Coolant in a processor's cold plate is kept in by a rubber seal between the copper body and its screwed lid, which close metal to metal. The groove is already settled (datum: centre of the rim, Z up; all four quarters alike):
- Section 2.6 wide, 1.35 deep.
- Centre line: along X 34, with an R4.1 bend inboard of the screw at (32.8, 21.5); a cut corner from (34, 38.6) to (26.5, 46.1); along Y 46.1 to X 9.4; out to Y 51.9; then across a round port collar to X 0.
- Over the collar the groove's floor has R7.1 and the lid R8.45, about an axis in the rim plane. The lid's R1 lip leads down to the flat.
- 25% propylene glycol at 30 to 45 °C; 3 bar, proof 9.
- Squeeze 15 to 30%, groove at most 85% full.
- Nobody can join or trim cord by hand. 300 a year.

The groove's depth sets the cord. At 1.78 mm the squeeze is (1.78 - 1.35)/1.78 = 24%, and the groove is 71% full. A 2 mm cord would be squeezed 32% and fill 90%, over both limits; 1.5 mm would get only 10%.

EPDM suits water and glycol. With no one to join cord, the seal is compression moulded as one endless loop, already bent to the groove's path. It lies in place without being pulled round the R4.1 bends.

Over each collar the loop climbs into an arch whose centre line has a radius of 7.99 mm, so the free cord just rests on the groove's floor. A smooth curve joins arch and flat, because a kink would leave a spot with less squeeze. On these flanks I expect 21 to 27%, to be proved in the leak test.

The section is the same all round. The mould parts along the middle of the cord, over the arches too, which keeps flash off the top and bottom, where it seals.

The part in FreeCAD (millimetres):

```python
"""Lid seal."""

from math import cos, radians, sin, sqrt, tan

import FreeCAD as App
import Part
from FreeCAD import Vector

SIDE_X, SIDE_Y, END_X, END_Y = 32.8, 21.5, 13.5, 50.2  # the lid's screws
COLLAR_D = 16.5
CORD = 1.78
GROOVE_DEEP = 1.35
SEAL_X, SEAL_BEND, SEAL_CUT = 34, 4.1, 7.5
ARCH_Y, ARCH_TURN, CORD_DEEP = 51.9, 1.6, GROOVE_DEEP - CORD / 2  # the arches that close the loop
SADDLE_PLAY = 0.2
SADDLE_R = COLLAR_D / 2 + SADDLE_PLAY
LIP = 1
LIP_X = sqrt((SADDLE_R + LIP) ** 2 - LIP ** 2)


def seal_line():
    """A quarter of the seal: from the middle of a side, inboard of two screws, to the collar's crown."""
    x, y, peak = END_X - SEAL_BEND, END_Y - SEAL_BEND, SIDE_X - 2 * SEAL_BEND
    flank = (SEAL_X - peak) * tan(radians(30))
    corners = [(SEAL_X, 0), (SEAL_X, SIDE_Y - flank), (peak, SIDE_Y), (SEAL_X, SIDE_Y + flank), (SEAL_X, y - SEAL_CUT),
               (SEAL_X - SEAL_CUT, y), (x, y), (x, ARCH_Y - ARCH_TURN)]
    flat = rounded([Vector(px, py, -CORD_DEEP) for px, py in corners], SEAL_BEND)

    climb = []
    for t in (0, 0.25, 0.5, 0.65, 0.8, 0.9, 1):
        a = radians(90 * t)
        px = x - ARCH_TURN * (1 - cos(a))
        climb.append(Vector(px, ARCH_Y - ARCH_TURN * (1 - sin(a)), saddle_z(px, CORD_DEEP)))
    top = climb[-1]
    up = Vector(-top.z, 0, top.x).normalize()  # along the arch, towards the crown
    turn = spline(climb, Vector(0, 1, 0), up)
    middle = Vector(top.x / 2, ARCH_Y, saddle_z(top.x / 2, CORD_DEEP))
    arch = Part.Arc(top, middle, Vector(0, ARCH_Y, SADDLE_R - CORD_DEEP))
    return Part.Wire([*flat, turn.toShape(), arch.toShape()])


def rounded(corners, radius):
    """The edges of an open polygon with its inner corners rounded."""
    edges = []
    start = corners[0]
    for before, corner, after in zip(corners, corners[1:], corners[2:]):
        back = (before - corner).normalize()
        ahead = (after - corner).normalize()
        half = back.getAngle(ahead) / 2
        first = corner + back * (radius / tan(half))
        last = corner + ahead * (radius / tan(half))
        middle = corner + (back + ahead).normalize() * (radius / sin(half) - radius)
        edges.append(Part.LineSegment(start, first).toShape())
        edges.append(Part.Arc(first, middle, last).toShape())
        start = last
    edges.append(Part.LineSegment(start, corners[-1]).toShape())
    return edges


def spline(points, first, last):
    """A cubic spline through the points, with exactly these derivatives at its ends, by chord length."""
    knots = [0.0]
    for a, b in zip(points, points[1:]):
        knots.append(knots[-1] + (b - a).Length)
    inner = range(1, len(points) - 1)
    poles = [points[0], points[0] + first * (knots[1] / 3), *points[1:-1],
             points[-1] - last * ((knots[-1] - knots[-2]) / 3), points[-1]]
    curve = Part.BSplineCurve()
    curve.buildFromPolesMultsKnots(poles, [4, *(1 for _ in inner), 4], knots, False, 3)
    for _ in range(200):  # pull the inner poles until the curve meets the points
        for i in inner:
            curve.setPole(i + 2, curve.getPole(i + 2) + points[i] - curve.value(knots[i]))
    return curve


def saddle_z(x, below):
    """Height over the rim of a face that keeps so far below the lid: over the collar, round the lip, and flat."""
    if abs(x) < LIP_X * (SADDLE_R - below) / (SADDLE_R + LIP):
        return sqrt((SADDLE_R - below) ** 2 - x * x)
    return LIP - sqrt((LIP + below) ** 2 - max(LIP_X - abs(x), 0) ** 2)


section = Part.Wire([Part.makeCircle(CORD / 2, Vector(SEAL_X, 0, -CORD_DEEP), Vector(0, 1, 0))])
quarter = seal_line().makePipeShell([section], True, False)
half = quarter.fuse(quarter.mirror(Vector(0, 0, 0), Vector(0, 1, 0))).removeSplitter()
result = half.fuse(half.mirror(Vector(0, 0, 0), Vector(1, 0, 0))).removeSplitter()
Part.show(result)
```
